This frame ties the switching mechanism of a motor breaker to the case floor. Measure along the breaker from the yoke's axis, plus toward the supply end, and up from the floor, in mm.

The yoke turns on two rivets with 4 mm shanks, 25 up, one each side; its legs straddle the frame, 32.4 apart. The latch lever's 4 mm pin lies at +15, 38 up, and the release latch's 3 mm pin at −19.5, 24 up. Both pins are fixed, and their parts need 28 between its sides.

A 15 mm crossbar turns at −4, 10 up, with lugs 20.5 apart astride the middle. M3 screws come up through the floor at −13 on the centreline, and at +12, 7 either side. Round each screw the floor has a recess 5.4 wide and 1.2 deep, for a thread collar.

If a contact welds and someone puts 150 N on the handle, the yoke lifts each side with an estimated 700 N. Volume: 20,000 a year.

The frame is of spring steel, 2 mm thick, folded soft and then hardened to a yield of at least 1,300 MPa, as S355 is too weak for the 700 N lift on each side. A progressive die taps the foot and folds up two cheeks, 32 mm over their outsides, so the yoke's legs clear them by 0.2 mm a side.

The cheeks rise from the foot over a length of 16 mm, starting 1 mm clear of the crossbar. Two screws stand only 8 mm inside the cheeks' mid-planes, which keeps the lever short where the lift bends the foot. Even so, 700 N × 8 mm = 5,600 N mm on a section modulus of 16 × 2² / 6 = 10.7 mm³ makes 525 MPa, and S355 yields at 355 MPa.

The foot runs on under the crossbar to the third screw as a tongue 15 mm wide, between the bar's lugs. It passes below the bar with 10 − 7.5 − 2 = 0.5 mm to spare. It is weaker still than the foot. The lift, 1,400 N for both sides, acts at the yoke's axis, 12 mm from the front screws and 13 mm from the third, which therefore holds 1,400 × 12 / 25 = 672 N. Where the tongue leaves the foot, 17.5 mm from that screw, 672 N × 17.5 mm = 11,760 N mm on 15 × 2² / 6 = 10 mm³ makes 1,176 MPa. The hardened steel bears this with 10% to spare; the sheet stays 2 mm thick, as the crossbar leaves no room for more. Extruded collars give each M3 screw 3 mm of thread.

Hardening can warp the cheeks by more than the yoke's 0.2 mm, so the frame is tempered in a clamp that holds them to 32 mm over their outsides. The pin holes are reamed in line after hardening, 0.03 mm under the pins' size, so the pins grip and stay parallel. The frame gets a zinc-flake coating, as electroplating could make steel this hard brittle. The welded-contact load still has to be tested on first samples.

The model, in OpenSCAD:

```openscad
// Mechanism frame. y = 0 is the yoke's axis; z = 0 lies 10 below the case floor, so heights here are 10 more than those from the floor.

$fn = 96;
eps = 0.01;

THICK = 2;  // spring steel sheet, folded soft, then hardened to a yield of at least 1,300 MPa; every inside bend radius is one thickness
GRIP = 0.03;
COLLAR_H = 1;  // extruded round a thread
BREAKER_FLOOR = 10;
CROSSBAR_AT = [-4, 20];
CROSSBAR_D = 15;
LINK_PIN = 3;
LEVER_AT = [15, 48];
LEVER_PIN = 4;
MECHANISM_W = 32;  // over the cheeks' outsides
MECHANISM_SCREWS = [[0, -13], [-7, 12], [7, 12]];  // the last two are close to the cheeks, which a welded contact lifts with 700 N each
SCREW_D = 3;
YOKE_AT = [0, 35];
LATCH_AT = [-19.5, 34];
PIVOT_SHANK = 4;

half = MECHANISM_W / 2;
back = CROSSBAR_AT[0] + CROSSBAR_D / 2 + 1;
front = LEVER_AT[0] + 5.5;
neck = CROSSBAR_AT[1];
ear = LATCH_AT[0] - 3.6;

// The right half of a profile, followed by its mirror image.
function both_sides(side) = concat(
    side,
    [for (i = [len(side) - 1 : -1 : 0]) [-side[i][0], side[i][1], side[i][2]]]
);

function xy(p) = [p[0], p[1]];
function unit(v) = v / norm(v);

// The arc of radius r that rounds corner b between its neighbours a and c.
function rounded(a, b, c, r) =
    let (
        u = unit(a - b),
        v = unit(c - b),
        h = acos(u * v) / 2,
        centre = b + unit(u + v) * r / sin(h),
        from = b + u * r / tan(h) - centre,
        start = atan2(from[1], from[0]),
        sweep = (180 - 2 * h) * sign(cross(b - a, c - b)),
        n = ceil($fn * abs(sweep) / 360)
    )
    [for (i = [0 : n]) centre + r * [cos(start + sweep * i / n), sin(start + sweep * i / n)]];

// A polygon; a third number at a corner is its radius.
module outline(corners) {
    n = len(corners);
    polygon([
        for (i = [0 : n - 1])
            let (b = corners[i])
            each is_undef(b[2])
                ? [xy(b)]
                : rounded(xy(corners[(i + n - 1) % n]), xy(b), xy(corners[(i + 1) % n]), b[2])
    ]);
}

// The floor and its two bends, up to the cheeks.
module channel() {
    translate([0, front, 0])
        rotate([90, 0, 0])
            linear_extrude(front - back)
                outline(both_sides([
                    [half - THICK, BREAKER_FLOOR + THICK, THICK],
                    [half - THICK, neck + eps],
                    [half, neck + eps],
                    [half, BREAKER_FLOOR, 2 * THICK],
                ]));
}

module tongue() {
    translate([0, 0, BREAKER_FLOOR])
        linear_extrude(THICK)
            outline(both_sides([
                [7.5, MECHANISM_SCREWS[0][1] - 6, 3],
                [7.5, back, 3.5],
                [11.5, back],
                [11.5, front - 1],
            ]));
}

module cheek() {
    rotate([90, 0, 90])
        linear_extrude(THICK)
            outline([
                [back, neck], [front, neck],
                [front, LEVER_AT[1] + 5.5, 5], [back, LEVER_AT[1] + 5.5, 5],
                [-6, YOKE_AT[1] + 5, 5],
                [ear, LATCH_AT[1] + 3.7, 3.5], [ear, LATCH_AT[1] - 3.7, 3.5],
                [0, YOKE_AT[1] - 6, 4], [back, neck + 5, 3],
            ]);
}

// A hole along x through both cheeks, at a point in y and z.
module cross_hole(d, at) {
    translate([0, at[0], at[1]])
        rotate([0, 90, 0])
            cylinder(d = d, h = MECHANISM_W + 2 * eps, center = true);
}

difference() {
    union() {
        channel();
        tongue();
        for (x = [-half, half - THICK])
            translate([x, 0, 0])
                cheek();
        // collars of the tapped holes
        for (at = MECHANISM_SCREWS)
            translate([at[0], at[1], BREAKER_FLOOR - COLLAR_H])
                cylinder(d = SCREW_D + THICK, h = THICK + COLLAR_H);
    }
    for (at = MECHANISM_SCREWS)
        translate([at[0], at[1], BREAKER_FLOOR - COLLAR_H - eps])
            cylinder(d = SCREW_D, h = THICK + COLLAR_H + 2 * eps);
    cross_hole(PIVOT_SHANK + 0.1, YOKE_AT);
    cross_hole(LEVER_PIN - GRIP, LEVER_AT);
    cross_hole(LINK_PIN - GRIP, LATCH_AT);
}
```
